Job: outer half of the left upper arm of a toy robot, posed by hand. The inner half meets it at z = 0 and the two are never parted again.

Lift axis through (0, 0) along x, which points back; y up the arm, z outward. The shoulder's pivot is 4.0 to 4.3 mm thick, in a gap 13.6 mm long about x = 0. Round the pivot a 7.2 mm tube stands 0.3 mm into the gap from behind, so that its end lies at x = 6.5. A rubber pad presses on the front end of the eye, 4.2 mm off the axis. The shoulder's stops stand 6.2 mm from the arm's line.

Elbow axis at (0, -31.5), along z. The forearm's tube there is up to 7.3 mm thick on this side. Its cheek leaves a round space 13.9 mm across, up to z = 5; a second pad presses there, 5.4 mm from the axis. The forearm bends forward 0 to 90°. Bent, its end face lies 46° ahead of the arm's upward line; straight, its stop lies 86° behind it.

A child may pull with 90 N. Yearly need: 200,000.

The two axes cross at right angles, so the seam is put through the lift axis and square to the elbow's. Each half then has half of the shoulder's bore and a full hole for the elbow's tube, and both draw straight out of the mould.

The eye is 13 mm long in the 13.6 mm gap, bored 4.5 mm, with nearly flat ends for the pad. The pad holds its back end against the tube, at x = 6.5. Below it a stem of 12.4 mm meets the shoulder's stops. At the elbow a flat knuckle, 13.6 mm across and 4.9 mm from the seam, runs between the cheeks, and its face takes the second pad.

The box above the elbow is cut off along the two given lines, 46° ahead and 86° behind. Those faces stop the forearm.

As the arm is never opened, the halves are glued rim to rim. Two 1.8 mm pins on this half place the other one. It is injection moulded ABS with 1.6 mm walls, save at the elbow and behind the pins. A solid knuckle would be 2.9 mm thick round its hole, and about 5 by 4.5 mm where it joins the box. So thick a ring and lump would sink, and the pad presses on the ring. The hole is therefore widened from the seam to 10.3 mm, 3.3 mm deep. Between the stop faces this recess runs on into the lump, to 7.2 mm from the elbow's axis and 2.9 mm deep, ending 1.7 mm short of those faces. That leaves walls of 1.6 to 2 mm, and the tube turns in a floor 1.6 mm thick. The other half's designer is asked for the same recess. With both halves cored, a pull of 90 N loads the two floors with 90 / (2 x 1.6 x 7.2) = 3.9 MPa, which ABS bears easily.

Solid posts behind the pins, 3.9 mm thick, would leave sink marks on the outside of the arm. Each pin stands instead on a cross of two 1 mm ribs, with a round core of 1.9 mm up its middle, so that the whole pin has plastic behind it. The ribs end 0.2 mm short of the seam, so that they can't hold the rims apart. With its draft the lower core is 2.1 mm thick where it meets the wall, so a faint mark may still show there. A lower post of 3.9 mm would also stand only 0.06 mm clear of the elbow's lump at the seam, which would leave the mould a fin of steel too thin to stand. So one rib of the lower cross runs on into the lump, and at its other end into the box's upper wall, which it would else clear by only 0.8 mm. The other half's lower post stands as close to its lump, and its designer is asked to join the two.

CAD program (build123d, mm):

```python
"""Left upper arm outer."""

import math
from functools import cache
from build123d import *

WALL = 1.6
SEAM = 0.1  # for screwed halves, whose rims stand this far off the middle; this part is glued, and its rim lies on z = 0
UNDER, OVER = -1, 45  # forms and cuts begin under the seam and end over the crown
DRAFT = 1.2
PIN_DRAFT = 0.55
CROWN = 0.05
SNUG = 0.2
PILOT_D, PILOT_L, CLEAR_D = 1.6, 5.8, 2.4
BOSS_D, WELL_D, TUBE_D, SOCKET_L = 4, 4.8, 7.2, 1  # for screwed parts; here only BOSS_D counts, as the shoulder's pivot that the eye is bored for
DOWEL_D, DOWEL_L, DOWEL_POST = 1.8, 2.5, 3.9
UPPER_ARM = 31.5
HUB_D, HUB_L, STEM_D = 13.2, 13, 12.4
BICEPS = [(-32.5, 0, -10.6, 10.6, 11, 2.4, 2.4), (-18.8, 1.4, -10.6, 10.6, 11, 2.4, 2.4), (-16.2, 0, -8.6, 8.6, 9.1, 2, 2)]
BICEPS_FRONT = 46
BICEPS_BACK = 86
KNUCKLE_R = 6.7
KNUCKLE_W = 5
ELBOW_BORE = 7.7
RING_CORE, LUMP_CORE = (10.3, 3.3), (14.4, 2.9)  # across, and deep from the seam: they thin the knuckle's ring, and the lump that joins it to the box
ARM_DOWELS = [(0, -7.5), (0, -20.7)]
PIN_CORE, CORE_DRAFT = 1.9, 0.7  # the round core behind each pin
PIN_RIB, RIB_FOOT = 1, 0.2  # thickness of the ribs that cross there, and how far they end short of the seam
PIN_RIBS = [(-9.5, -5.5, 5.2), (-23.3, -17.6, 9.7)]  # the ends of the rib along the arm, and the level inside the outer wall where both ribs end; the lower one runs into the lump and the box's upper wall


def tan(degrees):
    return math.tan(math.radians(degrees))


def polar(radius, degrees, about=(0, 0)):
    return about[0] + radius * math.cos(math.radians(degrees)), about[1] + radius * math.sin(math.radians(degrees))


def eased(lines, easing):
    """These polylines with each corner eased over that distance, as the poles of chains of parabolas: start, pole, knot, pole, ... end."""
    steps = [sum((line[i + 1] - line[i]).length for line in lines) / len(lines) for i in range(len(lines[0]) - 1)]
    places = [(0, 0)]
    for i, step in enumerate(steps):
        first, last = (min(e / step, 0.5) if 0 < k < len(steps) else 0 for k, e in ((i, easing[i]), (i + 1, easing[i + 1])))
        straight = (1 - first - last) * step > 0.6 or not (first and last)
        places += [(i, first)] * bool(first) + [(i, (first + 1 - last) / 2), (i, 1 - last)] if straight else [(i, first / (first + last))]
        places += [(i, 1)] * bool(last)
    return [[line[i] + (line[i + 1] - line[i]) * t for i, t in places] for line in lines]


def inset_net(net, inset):
    """The net of a form, moved inward, and carried on under the seam."""
    normals = {(i, j): (net[i + 1][j + 1] - net[i][j]).cross(net[i + 1][j] - net[i][j + 1]).normalized() for i in range(len(net) - 1) for j in range(len(net[0]) - 1)}
    rows = []
    for i, row in enumerate(net):
        moved = []
        for j, point in enumerate(row):
            near = [normals[k] for k in ((i, j), (i - 1, j), (i, j - 1), (i - 1, j - 1)) if k in normals]
            way = sum(near, Vector()).normalized()
            moved.append(point - way * (inset * len(near) / sum(way.dot(n) for n in near)))
        for end, beside in ((0, 1), (-1, -2)):
            run = row[end] - row[beside]
            moved[end] = moved[beside] + run * ((UNDER - moved[beside].Z) / run.Z)
        rows.append(moved)
    return rows


def form(rows, corners, inset=0.0, ends=None):
    """Half of a sculpted body, lofted up y through rows (height, easing, [(x, z), ...] from seam to seam); corners eases the corners of each row.
    inset gives the room inside it; ends: how far its two drafted end faces move in, if not by the inset."""
    net, easing = inset_net([[Vector(x, y, z) for x, z in points] for y, _, points in rows], inset), [row[1] for row in rows]
    for way, level, step in zip((1, -1), (rows[0][0], rows[-1][0]), ends or (inset, inset)):
        def height(p):
            return way * (p.Y - level) - step - p.Z * tan(DRAFT)
        kept = next(i for i in range(1, len(net)) if min(map(height, net[i])) > 0.5)
        edge = []
        for line in zip(*net):
            a, b = next((a, b) for a, b in zip(line, line[1:]) if height(b) > 0)
            edge.append(a + (b - a) * (height(a) / (height(a) - height(b))))
        net, easing = [edge, *net[kept:]][::-1], [0, *easing[kept:]][::-1]
    lines = eased(list(zip(*eased(net, [0, *corners, 0]))), easing)
    patches = [Face.make_bezier_surface([line[j:j + 3] for line in lines[i:i + 3]]) for i in range(0, len(lines) - 1, 2) for j in range(0, len(lines[0]) - 1, 2)]
    rims, arches = ([[Edge.make_bezier(*poles[k:k + 3]) for k in range(0, len(poles) - 1, 2)] for poles in (grid[0], grid[-1])] for grid in (lines, list(zip(*lines))))
    chords = [Edge.make_line(lines[0][k], lines[-1][k]) for k in (0, -1)]
    return Solid(Shell([*patches, Face(Wire(rims[0] + rims[1] + chords)), *(Face(Wire([*arch, chord])) for arch, chord in zip(arches, chords))])).fix()


def limb(rows, inset=0.0, ends=None, easing=1.2):
    """A form with a flat side and bevelled corners, from rows (height, easing, front, back, half width, bevel along, bevel across)."""
    return form([(y, e, [(a, 0), (a + (w - c) * CROWN, w - c), (a + b, w), (z - b, w), (z - (w - c) * CROWN, w - c), (z, 0)]) for y, e, a, z, w, b, c in rows], [easing] * 4, inset, ends)


def ring(points, z, grow=0.0, radius=0.0, slope=0.0):
    """An outline at level z (plus slope x y), grown all round, with round corners."""
    corners = [Vector(*p) for p in points]
    hand = math.copysign(1, sum(a.cross(b).Z for a, b in zip(corners, corners[1:] + corners[:1])))
    ways = [(b - a).normalized() for a, b in zip(corners, corners[1:] + corners[:1])]
    outs = [Vector(w.Y, -w.X) * hand for w in ways]
    corners = [c + (outs[i - 1] + outs[i]) * (grow / (1 + outs[i - 1].dot(outs[i]))) for i, c in enumerate(corners)]
    corners = [Vector(c.X, c.Y, z + slope * c.Y) for c in corners]
    if not radius:
        return Wire.make_polygon(corners)
    arcs = []
    for before, corner, after in zip(corners[-1:] + corners, corners, corners[1:] + corners[:1]):
        a, b = (before - corner).normalized(), (after - corner).normalized()
        half = math.radians(a.get_angle(b)) / 2
        reach = min(radius / math.tan(half), 0.45 * (before - corner).length, 0.45 * (after - corner).length)
        arcs.append(Edge.make_three_point_arc(corner + a * reach, corner + (a + b).normalized() * (reach * (1 - math.sin(half)) / math.cos(half)), corner + b * reach))
    return Wire([edge for arc, onward in zip(arcs, arcs[1:] + arcs[:1]) for edge in (arc, Edge.make_line(arc @ 1, onward @ 0))])


def pad(points, z0, z1, grow=0.0, radius=0.0, bevel=0.0, draft=DRAFT, slope=0.0, true_at=None):
    """An outline raised from z0 to z1, narrowing by the draft; it has its drawn size at true_at (z0 if not given). bevel breaks the far edge."""
    def level(z, less=0.0):
        run = (z - (z0 if true_at is None else true_at)) * math.copysign(1, z1 - z0)
        return ring(points, z, grow - less - run * tan(draft), radius, slope)
    return Solid.make_loft([level(z0), level(z1 - math.copysign(bevel, z1 - z0)), level(z1, bevel)] if bevel else [level(z0), level(z1)], ruled=True)


def turned(profile, at=(0, 0, 0), axis=(0, 0, 1)):
    """A profile of (radius, height) revolved about an axis."""
    plane = Plane(at, x_dir=(0.8, 0.6, 0) if axis == (0, 0, 1) else (0, 0, -1), z_dir=axis)
    return plane * Solid.revolve(Face(Wire.make_polygon([(r, 0, h) for r, h in profile])), 360, Axis.Z)


def post(at, d, z0, z1, draft=PIN_DRAFT):
    """A round boss or well, d across at z0, that widens toward z1."""
    return turned([(0, z0), (d / 2, z0), (d / 2 + abs(z1 - z0) * tan(draft), z1), (0, z1)], (*at[:2], 0))


def peg(at, d, z0, z1, draft=PIN_DRAFT, lead=0.0):
    """A round peg or hole, d across at z0, that narrows toward z1, with a lead-in at its tip."""
    r = d / 2 - abs(z1 - z0) * tan(draft)
    return turned([(0, z0), (d / 2, z0), *([(r, z1 - math.copysign(lead, z1 - z0))] if lead else []), (r - lead, z1), (0, z1)], (*at[:2], 0))


def rod(a, b, d):
    way = (Vector(b) - Vector(a))
    return Solid.make_cylinder(d / 2, way.length, Plane(a, z_dir=way) if abs(way.Z) > 1e-6 else Plane(a, x_dir=(0, 0, -1), z_dir=way))


def trim_to_seam(level=SEAM):
    add(Solid.make_box(400, 600, 50, Plane((-200, -200, level - 50))), mode=Mode.SUBTRACT)


def cut(*solids):
    add(list(solids), mode=Mode.SUBTRACT)


def skin_fixings(screws, wells, dowels=(), pins=False):
    """What stands beyond the seam, and the wells that are sunk from outside."""
    beyond = [post(s, TUBE_D, s[2] - SOCKET_L, 1) for s in screws if s[2] - SOCKET_L < SEAM] if wells else [post(s, BOSS_D, -s[2], 1) for s in screws if -s[2] < SEAM]
    beyond += [dowel(at) for at in dowels if pins]
    if beyond:
        add(beyond)
    if wells and screws:
        cut(*(post(s, WELL_D, s[2] + WALL, OVER) for s in screws))


def screw_boss(screw, wells):
    """The tube round a screw's well, or the boss that takes its thread."""
    return post(screw, TUBE_D, screw[2] - SOCKET_L, OVER) if wells else post(screw, BOSS_D, -screw[2], OVER)


def screw_holes(screws, wells):
    return [socket(s) if wells else pilot(s, -s[2]) for s in screws]


def room_fixings(screws, wells, dowels=(), pins=False, seam=SEAM, depth=DOWEL_L + 4):
    """Bosses and posts inside a half, with their holes."""
    cut(*(screw_boss(s, wells) for s in screws), *(post(at, PIN_CORE, seam, OVER, CORE_DRAFT) if pins else post(at, DOWEL_POST, seam, OVER) for at in dowels), *(dowel(at) for at in dowels if pins))
    holes = screw_holes(screws, wells) + [peg(at, DOWEL_D + 0.12, -0.5, depth) for at in dowels if not pins]
    if holes:
        add(holes)


def pilot(at, mouth, way=1):
    """The hole that a screw cuts its thread in."""
    return peg(at, PILOT_D, mouth - way * 0.4, mouth + way * PILOT_L)


def dowel(at):
    return peg(at, DOWEL_D, 1, -DOWEL_L, lead=0.3)


def rib(x0, x1, y0, y1, z0, z1):
    """A rib that thickens by its draft from z0 to z1. Its faces are true planes."""
    grow = (z1 - z0) * tan(PIN_DRAFT)
    foot, top = ([(x0 - g, y0 - g, z), (x1 + g, y0 - g, z), (x1 + g, y1 + g, z), (x0 - g, y1 + g, z)] for g, z in ((0, z0), (grow, z1)))
    sides = [[foot[k - 1], foot[k], top[k], top[k - 1]] for k in range(4)]
    return Solid(Shell([Face(Wire.make_polygon(points)) for points in (foot, top, *sides)])).fix()


def pin_ribs(at, span):
    """The two ribs that cross behind a pin, from just inside the seam into the outer wall."""
    (x, y), (low, high, top), half, reach = at, span, PIN_RIB / 2, DOWEL_POST / 2
    return [rib(x - reach, x + reach, y - half, y + half, RIB_FOOT, top), rib(x - half, x + half, low, high, RIB_FOOT, top)]


def socket(screw):
    x, y, seat = screw
    r = BOSS_D / 2 + 0.12
    return turned([(0, seat - SOCKET_L - 0.4), (r + 0.1, seat - SOCKET_L - 0.4), (r, seat), (CLEAR_D / 2, seat), (CLEAR_D / 2, seat + WALL + 0.3), (0, seat + WALL + 0.3)], (x, y, 0))


@cache
def hollowed(skin, room):
    with BuildPart() as part:
        add(skin, clean=False)
        cut(room)
    return part.part


ELBOW = (0, -UPPER_ARM)


def wedge(at, first, last, grow=0.0):
    """What lies between two directions from a point, the long way round if need be."""
    return pad([at, *(polar(70, first + (last - first) * k / 4, at) for k in range(5))], UNDER - 1, 14, grow, true_at=0)


def hub(d, length):
    return turned([(0, -length / 2), (d / 2 - 0.5, 0.12 - length / 2), (d / 2, 0.6 - length / 2), (d / 2, length / 2 - 0.6), (d / 2 - 0.5, length / 2 - 0.12), (0, length / 2)], axis=(1, 0, 0))


@cache
def upper_arm_skin(inner):
    with BuildPart() as skin:
        add(limb(BICEPS) & wedge(ELBOW, 90 - BICEPS_BACK, 90 + BICEPS_FRONT))
        cut(post(ELBOW, 2 * KNUCKLE_R + 0.9, KNUCKLE_W - 0.5, OVER, DRAFT))
        add([peg(ELBOW, 2 * KNUCKLE_R + 0.2, UNDER, KNUCKLE_W - SNUG / 2, DRAFT), hub(HUB_D, HUB_L), rod((0, 0, 0), (0, -17.6, 0), STEM_D)])
        trim_to_seam(0)  # glued halves seat on their rims, and two dowels clock them
        skin_fixings([], False, ARM_DOWELS, not inner)
    return skin.part


@cache
def upper_arm_room(inner):
    with BuildPart() as room:
        add(limb(BICEPS, WALL) & wedge(ELBOW, 90 - BICEPS_BACK, 90 + BICEPS_FRONT, -WALL))
        cut(post(ELBOW, 2 * (KNUCKLE_R + WALL) + 0.9, UNDER - 1, OVER, DRAFT))
        add([hub(HUB_D - 2 * WALL, HUB_L - 2 * WALL), rod((0, 0, 0), (0, -18.4, 0), STEM_D - 2 * WALL), rod((-HUB_L, 0, 0), (HUB_L, 0, 0), BOSS_D + 0.5), peg(ELBOW, ELBOW_BORE, UNDER, KNUCKLE_W + 1)])
        room_fixings([], False, ARM_DOWELS, not inner, 0, DOWEL_L + 1.5)
    return room.part


def cored_and_ribbed(shell):
    """The hollow half, its knuckle cored from the seam, and between the stop faces the lump behind it too; then the ribs behind its pins."""
    lump = peg(ELBOW, LUMP_CORE[0], UNDER, LUMP_CORE[1], DRAFT) & wedge(ELBOW, 90 - BICEPS_BACK, 90 + BICEPS_FRONT, -WALL - 0.1)
    with BuildPart() as part:
        add(shell, clean=False)
        cut(peg(ELBOW, RING_CORE[0], UNDER, RING_CORE[1], DRAFT), lump)
        add([piece for at, span in zip(ARM_DOWELS, PIN_RIBS) for piece in pin_ribs(at, span)])
    return part.part


skin = upper_arm_skin(False)
room = upper_arm_room(False)
mirrored = None

half = cored_and_ribbed(hollowed(skin, room))
result = half.mirror(mirrored) if mirrored else half
```
